Fixed half of the hinge on which a sprayer's boom wing swings rearward by 178°. The datum is the hinge pin's axis, at the tube's mid-height.

- Boom tube: 25 mm square, not to be drilled. Its rear face is 22.5 mm ahead of the pin.
- Four M8 carriage bolts pass above and below the tube, 27.5 and 102.5 mm along from the pin and 17 mm up and down. The far upper one is longer and stops the folded wing: its head stands about 32 mm behind the web, and a flange nut on the web's rear holds it.
- Pin: 12 mm, upright, with its clip hole 94.5 mm under the head. A 2.5 mm washer and a clip of 2.5 mm wire go below.
- The wing's own bracket will be made to turn between this one's arms.
- Wing's weight on the hinge: 40 N m, bumps included. Play may let its tip, 1.52 m out, droop by 25 mm at most.
- 2,400 a year; outdoors.

Droop comes from play in the holes, and the farther apart the holes are, the less it counts. The pin sets the limit: an overall height of 90 mm and the washer leave about 0.75 mm before the clip. With 12.5 mm holes in both brackets, the tip can then drop by some 20 mm.

The bracket is a U folded from 4 mm S235, laser-cut and powder-coated. Its web lies on the tube's rear face, with 9 mm square holes that hold the necks of three bolts; the stop bolt's nut covers the fourth hole. The arms reach back to the pin and end in a 14 mm radius round it. 40 N m over arms 86 mm apart is about 470 N on each, or 10 MPa on the pin's bearing.

The web starts 14 mm from the pin, which leaves the corner open for the turning half. It ends at 117 mm, past the last bolts, and the arms taper towards that end.

The part in CadQuery (millimetres):

```python
"""Outer bracket."""

import cadquery as cq

SHEET = 4
TUBE = 25
BEHIND = 35
BRACKET_H = 90
BRACKET_X = (14, 117)
NOSE_R = 14
TAPER_X = 78
PIN_D = 12
PLATE_L = 130
HINGE_HOLES = (75, 34)


def rounded_block(length, depth, height, radius):
    """A block from behind the nose forward to the web, its front edges rounded."""
    return (
        cq.Workplane("XY", origin=(0, -NOSE_R - 1, 0))
        .box(length, depth, height, centered=(True, False, True))
        .edges("|X and >Y")
        .fillet(radius)
    )


def square(d):
    """Cutters for the holes that keep carriage bolts from turning."""
    return (
        cq.Workplane("XZ", origin=(PLATE_L / 2, web, 0))
        .rarray(*HINGE_HOLES, 2, 2)
        .rect(d + 1, d + 1)
        .extrude(t)
        .edges("|Y")
        .fillet(1)
    )


height = BRACKET_H

t, (start, end) = SHEET, BRACKET_X
web = BEHIND - TUBE / 2
depth = web + NOSE_R + 1

# The bent sheet: inside radius t, outside radius 2 * t
sheet = rounded_block(2 * end, depth, height, 2 * t).cut(
    rounded_block(2 * end, depth - t, height - 2 * t, t)
)

outline = (
    cq.Workplane("XY")
    .moveTo(0, -NOSE_R)
    .lineTo(TAPER_X, -NOSE_R)
    .lineTo(end, web - 4 * t)
    .lineTo(end, web)
    .lineTo(start, web)
    .lineTo(start, NOSE_R)
    .lineTo(0, NOSE_R)
    .threePointArc((-NOSE_R, 0), (0, -NOSE_R))
    .close()
    .moveTo(0, 0)
    .circle(PIN_D / 2 + 0.25)
    .extrude(height, both=True)
)

bracket = sheet.intersect(outline).cut(square(8))

result = bracket
```
